Please design the left side member of the ladder that swings out when a toddlers' climbing frame is opened. The datum is its pivot, an 8 mm steel barrel on the rail's centre line. Distances run down that line.

- Side plate outside, its face 277.5 mm from the frame's middle. Two washers 1.6 mm thick, 16 mm across at the pivot and 18 mm at 63 mm, hold the rail 0.5 mm off it.
- Lock rung at 63 mm: 27.7 mm dowel, its last 6 mm flattened to 21.7 mm across, flats along the rail. It must not turn. A 6 mm stud runs through its axis and the plate.
- Plain 27.7 mm rungs at 198, 333, 468 and 603 mm, with 3.7 mm end pilots.
- All rungs end 269 mm from the middle.
- Fixed rail: its edge is 36 mm from the pivot, on the left seen from inside, foot down. The swing is 46 degrees.
- Floor: at 718.9 mm, with the rail leaning 23 degrees.

Worst bending is 154 N m at the lock rung. Yearly need: 20,000.

Turning past a fixed edge 36 mm away decides the top: a half circle of 35 mm radius about the pivot, which clears by 1 mm at every angle. That makes the rail 70 mm wide.

I rout it from 15 mm plywood, which resists splitting round the pivot. The inner face then lies 262 mm from the middle, so the sockets are 7 mm deep. Four are plain, 28 mm across, with countersunk screw holes. The lock rung's narrows to 22 mm between flats for its last 5.5 mm, and four small drilled reliefs clear the dowel's corners.

Outside, two recesses 18.2 mm across and 1.1 mm deep leave the washers 0.5 mm proud. Behind the lock rung 6.9 mm of wood remains. Bending there is 154,000 / 12,000 = 13 MPa, which plywood carries easily.

The stud's hole is 6.4 mm, close enough to prop its shank, and the pivot's is 8.2 mm. The foot is cut at 23 degrees, long edge outward, so that it lies flat when open.

The part in FreeCAD (millimetres):

```python
"""Swing rail left."""

from math import acos, cos, radians, sin, sqrt, tan
import FreeCAD as App
import Part
from FreeCAD import Vector

PLY = 15
EDGE_R = 1.5
RUNNING_GAP = 0.5  # between each swing rail and its plate, kept by two washers
LEAN = 23  # of each ladder when open
RAIL_W = 70
RAIL_GAP = 1  # between the folded rails, and round the top of the swing rail as it turns
RAIL_STEP = RAIL_W + RAIL_GAP
TOE_R = 12
HEEL_R = 8
FIXED_LENGTH = 755  # of the fixed rail, centre of its round top to sole, on the centre line
PIVOT_DROP = 6  # below the centre of the fixed rail's round top
SWING_LENGTH = FIXED_LENGTH - PIVOT_DROP - RAIL_STEP * tan(radians(LEAN))  # both soles lie flat when open
LOCK_RADIUS = 63  # pivot to lock rung
RUNGS = 5
SWING_PITCH = 135
SWING_RUNGS = [LOCK_RADIUS + i * SWING_PITCH for i in range(RUNGS)]  # below the pivot
SOCKET_D, SOCKET_LEAD_IN = 28, 0.5
SOCKET_DEPTH = 6.5
KEY_W, KEY_L = 22, 5.5  # two flats at the bottom of the lock rung's sockets keep it from turning
KEY_CORNER_R, KEY_RELIEF = 5, 0.4
SLEEVE_D = 8  # barrel of an M6 sleeve nut
SLEEVE_HOLE = SLEEVE_D + 0.2
STUD_HOLE = 6.4  # ISO 273 fine clearance for M6; it props the stud's plain shank
RUNG_PLAY = 0.3  # paint and varnish fill half of it, so that the socket bears before the screw
RUNG_D = SOCKET_D - RUNG_PLAY
FLATS_W = KEY_W - RUNG_PLAY
WASHER_T = 1.6
CLAMP_WASHER_D = 18
RECESS_D, RECESS_DEPTH = CLAMP_WASHER_D + 0.2, WASHER_T - RUNNING_GAP  # holds either washer captive behind the plate
SCREW_HEAD = 8
SCREW_HOLE = 5.2
LEFT, RIGHT = SIDES = (-1, 1)
SWING_RAIL = dict(length=SWING_LENGTH, depth=SOCKET_DEPTH + RUNNING_GAP, screws=SWING_RUNGS[1:], sleeves=[0], locks=[LOCK_RADIUS], washers=[0, LOCK_RADIUS])
RELIEF_RADIUS = SOCKET_D / 2 + KEY_RELIEF - SCREW_HOLE / 2
RELIEF_ANGLE = acos(FLATS_W / RUNG_D)
RELIEFS = [(i * RELIEF_RADIUS * sin(RELIEF_ANGLE), j * RELIEF_RADIUS * cos(RELIEF_ANGLE)) for i in SIDES for j in SIDES]


def rail_blank(length, toe):
    """Round top about the origin, foot toward +X; toe is the side of the long edge, +1 or -1 in Y."""
    slant = RAIL_W / 2 * tan(radians(LEAN))
    toe_corner = Vector(length + slant, toe * RAIL_W / 2, 0)
    heel_corner = Vector(length - slant, -toe * RAIL_W / 2, 0)
    toe_side, heel_side = Vector(0, toe_corner.y, 0), Vector(0, heel_corner.y, 0)
    sides = Part.makePolygon([toe_side, toe_corner, heel_corner, heel_side])
    top = Part.Arc(heel_side, Vector(-RAIL_W / 2, 0, 0), toe_side).toShape()
    blank = Part.Face(Part.Wire(sides.Edges + [top])).extrude(Vector(0, 0, PLY))
    for corner, radius in ((toe_corner, TOE_R), (heel_corner, HEEL_R)):
        middle = corner + Vector(0, 0, PLY / 2)
        edge = min(blank.Edges, key=lambda e: e.CenterOfMass.distanceToPoint(middle))
        blank = blank.makeFillet(radius, [edge])
    return blank.makeFillet(EDGE_R, [e for e in blank.Edges if e.BoundBox.ZLength < PLY / 2])


def keyed_socket(depth):
    r, y = SOCKET_D / 2, KEY_W / 2
    x = sqrt(r**2 - y**2)
    outline = Part.Wire([
        Part.Arc(Vector(x, -y, 0), Vector(r, 0, 0), Vector(x, y, 0)).toShape(),
        Part.LineSegment(Vector(x, y, 0), Vector(-x, y, 0)).toShape(),
        Part.Arc(Vector(-x, y, 0), Vector(-r, 0, 0), Vector(-x, -y, 0)).toShape(),
        Part.LineSegment(Vector(-x, -y, 0), Vector(x, -y, 0)).toShape(),
    ])
    socket = Part.Face(outline).extrude(Vector(0, 0, depth))
    return socket.makeFillet(KEY_CORNER_R, [e for e in socket.Edges if e.BoundBox.ZLength > depth / 2])


def make_rail(toe, length, depth, screws, sleeves, locks, washers):
    """Outer face on z = 0, sockets in the inner face above."""
    rail = rail_blank(length, toe)
    for x in screws + locks:
        socket_depth = depth - KEY_L if x in locks else depth
        rail = rail.cut(Part.makeCylinder(SOCKET_D / 2, socket_depth, Vector(x, 0, PLY - socket_depth)))
        lead_in = Part.makeCone(
            SOCKET_D / 2, SOCKET_D / 2 + SOCKET_LEAD_IN, SOCKET_LEAD_IN, Vector(x, 0, PLY - SOCKET_LEAD_IN)
        )
        rail = rail.cut(lead_in)
    for x in locks:
        rail = rail.cut(keyed_socket(depth).translated(Vector(x, 0, PLY - depth)))
        rail = rail.cut(Part.makeCylinder(STUD_HOLE / 2, PLY, Vector(x, 0, 0)))
        for dx, dy in RELIEFS:
            rail = rail.cut(Part.makeCylinder(SCREW_HOLE / 2, depth, Vector(x + dx, dy, PLY - depth)))
    for x in screws:
        rail = rail.cut(Part.makeCylinder(SCREW_HOLE / 2, PLY, Vector(x, 0, 0)))
        rail = rail.cut(Part.makeCone(SCREW_HEAD / 2, 0, SCREW_HEAD / 2, Vector(x, 0, 0)))
    for x in sleeves:
        rail = rail.cut(Part.makeCylinder(SLEEVE_HOLE / 2, PLY, Vector(x, 0, 0)))
    for x in washers:
        rail = rail.cut(Part.makeCylinder(RECESS_D / 2, RECESS_DEPTH, Vector(x, 0, 0)))
    return rail.removeSplitter()


result = make_rail(-LEFT, **SWING_RAIL)
Part.show(result)
```
